Design the beam that carries one end of a rolling bridge. Datum: mid length, and the top of its seats.

- Seats at x = ±680 and ±1,100 grip it between blocks 250 apart, which can be set to close on a beam up to 2.5 over or under size. Each block has M10 screws at ±52 and a 10 mm dowel between them, all 30 up.
- A welded pad for the guide bar, 2,790 long, runs along the inner side, centred 227 up.
- End stops at x = ±1,340, on the inner side, use M10 screws at ±30, 45 and 150 up. Each screw may see 6 kN of pull.
- Covers close both ends.
- This beam and the one under the bridge's other end are lined up by sight, through 45 mm holes in both side walls at x = ±995, 125 up.

The bridge's two rollers, 725 apart, press with up to 6 and 3 kN. Sag should stay below 0.05 mm. Chips and mist surround it. One per machine, 40 a year.

A closed square tube suits the job: it fills the 250 between the blocks, resists twist from the guide on its side, and needs no fabrication. I take 250 x 250 x 10 in S355, sawn to 2,800 so that it just outreaches the guide bar.

Even with all 9 kN at midspan between the inner seats, sag is 9,000 x 1,360³ / (48 x 210,000 x 8.8 x 10⁷) = 0.03 mm.

The 10 mm wall is thick enough to tap. An M10 screw gets more than six turns, so seats and stops need no nuts inside. The end covers' M4 threads go into the wall's end face.

Holes are drilled and tapped after the pad is welded on and the beam stress relieved, so weld distortion does not move them. Each side wall also has two 45 mm holes at x = ±995, lightly countersunk. Left open, these four would let chips and mist into the tube in spite of its end covers. So each gets a ribbed plastic push-in plug for a 45 mm hole, fitted once the beams are lined up. The bridge's drive passes just under 10 mm from the inner wall there, so the plugs' heads may stand out 5 mm at most.

The part in CadQuery (millimetres):

```python
"""Far runway, drawn from the beam's centre, 125 above the top of its seats: x along it, +y to the inner side, z up."""

import cadquery as cq

COLUMN_PITCH = 1780
BEAM, BEAM_R = 250, 20  # EN 10210 square hollow section
WALL = 10
HALF = BEAM / 2
STUD_X = 210
RUNWAY_L, RUNWAY_Z = 2800, 1710
SIGHT_HOLE, SIGHT_X = 45, 995  # plugged once the beams are lined up
STOP_Z = 1585
STOP_LONG, STOP_FACE, STOP_SCREW = 110, 1285, 30
DOWEL = (10, 40)
PITCH = {4: 0.7}
CORE = {4: 3.3}
DRILL_POINT, EDGE = 0.3, 0.5  # the point's height for each mm of diameter; the chamfer on lead-ins and milled edges

SEAT_XS = [c + s for c in (-COLUMN_PITCH / 2, COLUMN_PITCH / 2) for s in (-STUD_X, STUD_X)]
SEAT_SIDE = (-52, 52)
SEAT_SIDE_Z = 30
CAP_SCREWS = [(a * 120, b * 95) for a in (-1, 1) for b in (-1, 1)]

STOP_X = STOP_FACE + STOP_LONG / 2
STOP_THREADS = [
    (c + x, STOP_Z + z - RUNWAY_Z)
    for c in (-STOP_X, STOP_X)
    for x in (-STOP_SCREW, STOP_SCREW)
    for z in (45, 150)
]

bore = BEAM - 2 * WALL
side = cq.Workplane("XZ", origin=(0, -HALF, 0))

tube = (
    cq.Workplane("XY")
    .box(RUNWAY_L, BEAM, BEAM)
    .edges("|X")
    .fillet(BEAM_R)
    .cut(cq.Workplane("XY").box(RUNWAY_L, bore, bore).edges("|X").fillet(BEAM_R - WALL))
)

# sight holes, through both sides
tube = (
    tube.copyWorkplane(side)
    .pushPoints([(-SIGHT_X, 0), (SIGHT_X, 0)])
    .hole(SIGHT_HOLE)
    .faces("<Y or >Y")
    .edges("%CIRCLE")
    .chamfer(EDGE)
)

# seat screws and dowels, through both sides
tube = (
    tube.copyWorkplane(side)
    .pushPoints([(x + d, SEAT_SIDE_Z - HALF) for x in SEAT_XS for d in SEAT_SIDE])
    .hole(10)
    .copyWorkplane(side)
    .pushPoints([(x, SEAT_SIDE_Z - HALF) for x in SEAT_XS])
    .hole(DOWEL[0])
)

# threads for the stops, in the inner side only
stops = (
    cq.Workplane("XZ", origin=(0, HALF, 0))
    .pushPoints(STOP_THREADS)
    .circle(10 / 2)
    .extrude(WALL)
)
tube = tube.cut(stops)

# blind M4 threads for the end caps
cap_depth = 10
core_depth = cap_depth + 2 * PITCH[4]
cap_thread = (
    cq.Workplane("XZ")
    .polyline([
        (0, 0),
        (4 / 2, 0),
        (4 / 2, -cap_depth),
        (CORE[4] / 2, -cap_depth),
        (CORE[4] / 2, -core_depth),
        (0, -core_depth - DRILL_POINT * CORE[4]),
    ])
    .close()
    .revolve(360, (0, 0), (0, 1))
    .val()
)
caps = (
    cq.Workplane("YZ", origin=(RUNWAY_L / 2, 0, 0))
    .pushPoints(CAP_SCREWS)
    .eachpoint(lambda loc: cap_thread.moved(loc), True)
)
tube = tube.cut(caps).cut(caps.rotate((0, 0, 0), (0, 0, 1), 180))

result = tube
```
